Three leads run through each hollow arm of a drone, and would chafe on the tube ends as the rotors shake them. Spray must also be kept out of the tubes. Design one part that serves both places:

- the inner end of a tube with a 40.4 mm bore, and the outer end of a tube with a 40.6 mm bore;
- leads: two for power, 3.4 mm across, and one signal pair, 2.4 mm across;
- the power leads come from plugs about 13 mm below the tube's axis at the body end, and drop to 23 mm below it beyond the outer end;
- leads are threaded through before their plugs are soldered on;
- no load but the leads' own weight and shaking, from -20 to 65 °C.

With two in each of six arms, 1,440 are needed a year.

Soft closed-cell foam suits both jobs: it does not soak up spray, and it cannot cut a lead. A flat disc 3 mm thick can be laser-cut from sheet, so 1,440 a year need no tool.

The disc is 40.4 mm across. It matches the smaller bore and leaves 0.1 mm a side in the larger, where the adhesive that holds it fills the gap. One part therefore serves both ends.

The holes are smaller than the leads, 3.0 mm for the power leads and 1.8 mm for the pair, so that the foam stretches and grips them. Holes equal to the lead diameters would only touch the power leads without squeezing them, and the signal pair, two cores side by side, would leave gaps in a round 2.4 mm hole: spray could pass. The pair is only one core thick, so it does not fill even the smaller hole: once the leads are in place, a dab of silicone sealant round the pair closes the groove between its cores and any gap beside them. The two power leads pass 13 mm below the axis, level with their plugs, and 5 mm apart, which leaves 2 mm of foam between their holes, squeezed to 1.6 mm once the leads are in. The signal pair passes 8 mm below the axis, above the other two. At least 5 mm of foam separates every lead from the tube. There is no slit, since the leads are threaded before soldering.

The model, in FreeCAD:

```python
"""Lead grommet. Closes a tube's end against spray, and keeps the three leads off its edge."""

import FreeCAD as App
import Part
from FreeCAD import Vector

BOND = 0.1
TUBE_D, TUBE_WALL = 42, 0.7
GROMMET_T, ARM_CORES = 3, {"red": (3.4, 2.5, -13), "black": (3.4, -2.5, -13), "white": (2.4, 0, -8)}  # each lead's diameter and place in the tube
CORE_HOLES = {"red": 3, "black": 3, "white": 1.8}  # smaller than the leads, so that the foam grips them; the white pair is also sealed with silicone
TAIL_D = TUBE_D - 2 * TUBE_WALL - 2 * BOND

grommet = Part.makeCylinder(TAIL_D / 2, GROMMET_T)
for colour, (_, across, up) in ARM_CORES.items():
    grommet = grommet.cut(Part.makeCylinder(CORE_HOLES[colour] / 2, GROMMET_T, Vector(across, up, 0)))

result = grommet
Part.show(result)
```
